Design the small gear that couples two stages of a micro servo. It turns at about 5,100 rpm on a fixed steel pin, 1.2 mm across, and carries 9 mN·m at stall.

1. z = 0 is the face it rests on; the next gear's hub on the pin begins at z = 2.25.
2. It is turned by an acetal wheel on the same pin, from z = 0.1 to 0.9. That wheel's bore is 2.4 mm round with nine grooves, 2.9 mm across, shaped for module 0.3 teeth and open to the top.
3. It drives a brass wheel from z = 1.2 to 2.1: 31 teeth, module 0.3, 20 degrees, shifted in by 0.5 module, 6.0 mm away.
4. It must run free with a little end play, greased once.
5. 60,000 a year, on automatic lathes and hobbers.

The centre distance leaves 40 − 31 = 9 teeth. So few would be undercut, so I shift them out by half a module and shorten the tips slightly; they measure 3.54 mm across. The root is 2.25 mm, which leaves 0.51 mm of wall round the bore.

The tooth load is 9 / 1.35 = 7 N, light enough for brass, which cuts fast and runs well on the pin. The blank is turned and reamed to 1.22 mm, 0.02 over the pin, and hobbed over its whole 2.15 mm length.

The lower 0.85 mm of the teeth is turned down to 3.0 mm. These stubs enter the wheel's grooves with 0.1 mm of press, which soft acetal needs, and drive by their flanks. The full teeth above form the shoulder that stops on the wheel. A 0.2 mm bevel starts the stubs, and both ends of the bore are chamfered.

The part in CadQuery (millimetres):

```python
"""First pinion. Here z = 0 is its own underside, which floats 0.05 above the face it rests on: the brief's heights are 0.05 greater."""

import math
import cadquery as cq

UPPER_SEAM = 14.3
WALL = 0.8
LEAD_IN = 0.2
STAGES = [(0.2, 10, 47, 0.8), (0.3, 9, 31, 0.9), (0.3, 9, 31, 1.3), (0.3, 9, 31, 2.1)]
PRESSURE_ANGLE, SHIFT, BACKLASH = 20, 0.5, 0.012  # pinions are shifted out and wheels in; backlash of each gear
PINION_ADDENDUM = 0.9
DECK_Z = UPPER_SEAM + WALL
WHEEL_Z = [DECK_Z + rise for rise in (0.2, 1.3, 2.5, 4.2)]  # undersides of the four wheels
WHEEL_TOP = [z + stage[3] for z, stage in zip(WHEEL_Z, STAGES)]
STUB_D = 2.9
STUB_PRESS = [0.1, 0.01, 0.01]  # on the lands of the stubs, in the acetal, the brass and the steel wheel
HUB_D = 2.1  # the plain hubs of the second and third pinion clear the tips of the wheel beside them
END_PLAY, PINION_OVER, EDGE_BREAK, BORE_BREAK = 0.05, 0.1, 0.1, 0.1  # each stack of gears floats by 0.2 in all
PIN_D = 1.2
SEAT_TOP = DECK_Z + 2 * END_PLAY
POT_SHAFT_D = 1.4
RUNNING_PLAY = 0.02
PINION_BORES = [d + RUNNING_PLAY for d in (PIN_D, POT_SHAFT_D, PIN_D)]
HUB_Z = [SEAT_TOP + END_PLAY, SEAT_TOP + 2 * END_PLAY, WHEEL_TOP[1] + PINION_OVER + END_PLAY]  # undersides of the three pinions


def polar(radius, angle):
    return radius * math.cos(angle), radius * math.sin(angle)


def tip_diameter(module, teeth, shift):
    return module * (teeth + 2 * (PINION_ADDENDUM if shift > 0 else 1) + 2 * shift)


def gear_outline(module, teeth, shift, backlash=BACKLASH):
    """Involute spur teeth with round roots, one tooth on +x."""
    alpha, pitch_r = math.radians(PRESSURE_ANGLE), module * teeth / 2
    base_r, tip_r = pitch_r * math.cos(alpha), tip_diameter(module, teeth, shift) / 2
    root_r = pitch_r - module * (1.25 - shift)
    foot_r = root_r + 0.2 * module
    start_r = max(base_r, foot_r)

    def half_angle(r):
        at = math.acos(min(base_r / r, 1))
        return (math.pi / 2 + 2 * shift * math.tan(alpha) - backlash / module) / teeth + math.tan(alpha) - alpha - math.tan(at) + at

    radii = [foot_r, start_r + 0.4 * (tip_r - start_r), tip_r]
    step = 2 * math.pi / teeth
    outline = cq.Workplane("XY").moveTo(*polar(foot_r, -half_angle(foot_r)))
    for centre in (k * step for k in range(teeth)):
        rising, falling = ([polar(r, centre + side * half_angle(r)) for r in radii] for side in (-1, 1))
        outline = (
            outline.threePointArc(*rising[1:])
            .threePointArc(polar(tip_r, centre), falling[-1])
            .threePointArc(falling[1], falling[0])
            .threePointArc(polar(root_r, centre + step / 2), polar(foot_r, centre + step - half_angle(foot_r)))
        )
    return outline.close()


def pinion_sizes(stage):
    """The pinion that is pressed into that stage's wheel: the diameter over its stubs, and the heights at which hub, stubs and teeth end."""
    return STUB_D + STUB_PRESS[stage], *(z - HUB_Z[stage] for z in (WHEEL_Z[stage], WHEEL_TOP[stage], WHEEL_TOP[stage + 1] + PINION_OVER))


def spigot_outline(stage):
    """Diameter and height of each corner, from the pinion's underside to the shoulder that the wheel stops on."""
    spigot_d, hub, spigot, length = pinion_sizes(stage)
    foot = hub if hub > EDGE_BREAK else 0
    stubs = [(spigot_d - 2 * LEAD_IN, foot), (spigot_d, foot + LEAD_IN), (spigot_d, spigot)]
    return [(HUB_D, 0), (HUB_D, foot), *stubs] if foot else stubs


stage = 0

module, teeth = STAGES[stage + 1][:2]
spigot_d, hub, spigot, length = pinion_sizes(stage)
around_spigot = (
    cq.Workplane("XZ")
    .polyline([(spigot_d, 0), (spigot_d, spigot), *[(d / 2, z) for d, z in spigot_outline(stage)[::-1]]])
    .close()
    .revolve(360, (0, 0), (0, 1))
)
bore = cq.Workplane("XY").circle(PINION_BORES[stage] / 2).extrude(length)

result = (
    gear_outline(module, teeth, SHIFT)
    .extrude(length)
    .cut(around_spigot)
    .cut(bore)
    .edges("%CIRCLE")
    .filter(lambda edge: edge.IsClosed())  # the two rims of the bore
    .chamfer(BORE_BREAK)
)
```
